- Carries a robot's stop button and main switch behind its bulkhead.
- Datum: the bulkhead's rear face, top edge and centreline. Downward, the face leans 8° toward the rear, under the shelf.
- Bulkhead: 5 mm thick, M4 holes 31 mm below the top edge along the face, 20 and 70 mm left of centre.
- Stop button: 16 mm neck, 20 mm collar and nut, 30 mm head that tops out 27 mm above its panel; 34 mm deep below. The head must stand at least 10 mm above the bulkhead, for a palm from above.
- Rocker switch: snaps into a 19.2 × 13 mm opening; rim 21 × 15 mm.
- Load: a blow of 250 N straight down on the button.
- Room: a bracket begins 81 mm left of centre.
- One is needed.

A level panel on a leaning wall is a sheet with one fold, here at 82°. I laser-cut it from 5052-H32, which bends well at an inside radius of 2.5 mm.

The blow sets the thickness. The button sits 24 mm from the heel, so the fold sees 250 × 24 = 6,000 N mm. At 64 mm wide and 2.5 mm thick that is 90 MPa, about half of what the alloy yields at.

The leg is 40 mm long with its bolts 15 mm below the heel. Under a blow its toe presses on the bulkhead 25 mm below them, and the two bolts share a pull of about 185 N, most of it on the one nearer the button. This also puts the heel 16 mm below the bulkhead's top edge, and the button's head about 11 mm above it.

The top is 40 mm deep. Button and switch are 32 mm apart, which leaves 6.5 mm between the button's head and the switch's rim. The left edge stays 4 mm clear of the bracket.

The part in FreeCAD (millimetres):

```python
"""Switch shelf. Its top is z = 0, and its leg hangs from the x axis at the bulkhead's lean."""

import math
import FreeCAD as App
import Part
from FreeCAD import Vector

M4_HOLE = 4.5
BULKHEAD_LEAN = 8
SHELF_T = 2.5
SHELF_R = 2.5
SHELF_X = (-77, -13)
SHELF_L = 40
SHELF_LEG = 40
SHELF_BOLT_X, SHELF_BOLT_DOWN = (-70, -20), 15
STOP = (-30, 24)
STOP_HOLE = 16.2
MAIN_SWITCH = (-62, 24)
SWITCH_CUT = (19.2, 13)


def polar(r, degrees, centre=(0, 0)):
    return centre[0] + r * math.cos(math.radians(degrees)), centre[1] + r * math.sin(math.radians(degrees))


t, way = SHELF_T, BULKHEAD_LEAN - 90
toe = polar(SHELF_LEG, way)

# Both bend radii share one centre
bend_r = SHELF_R + t
bend = (bend_r / math.tan(math.radians(-way / 2)), -bend_r)
bend_angles = (90, 135 + BULKHEAD_LEAN / 2, 180 + BULKHEAD_LEAN)
outer = [Vector(SHELF_X[0], *polar(bend_r, a, bend)) for a in bend_angles]
inner = [Vector(SHELF_X[0], *polar(SHELF_R, a, bend)) for a in reversed(bend_angles)]

leg_end = [Vector(SHELF_X[0], *p) for p in (toe, polar(t, BULKHEAD_LEAN, toe))]
shelf_end = [Vector(SHELF_X[0], SHELF_L, z) for z in (-t, 0)]
section = Part.Wire([
    Part.Arc(*outer).toShape(),
    Part.makeLine(outer[-1], leg_end[0]),
    Part.makeLine(leg_end[0], leg_end[1]),
    Part.makeLine(leg_end[1], inner[0]),
    Part.Arc(*inner).toShape(),
    Part.makeLine(inner[-1], shelf_end[0]),
    Part.makeLine(shelf_end[0], shelf_end[1]),
    Part.makeLine(shelf_end[1], outer[0]),
])
shelf = Part.Face(section).extrude(Vector(SHELF_X[1] - SHELF_X[0], 0, 0))

through_leg = Vector(0, *polar(1, BULKHEAD_LEAN))
cuts = [
    Part.makeCylinder(M4_HOLE / 2, t, Vector(x, *polar(SHELF_BOLT_DOWN, way)), through_leg)
    for x in SHELF_BOLT_X
]
cuts.append(Part.makeCylinder(STOP_HOLE / 2, t, Vector(*STOP, -t)))
cuts.append(Part.makeBox(
    *SWITCH_CUT, t,
    Vector(MAIN_SWITCH[0] - SWITCH_CUT[0] / 2, MAIN_SWITCH[1] - SWITCH_CUT[1] / 2, -t),
))

result = shelf.cut(cuts)
Part.show(result)
```
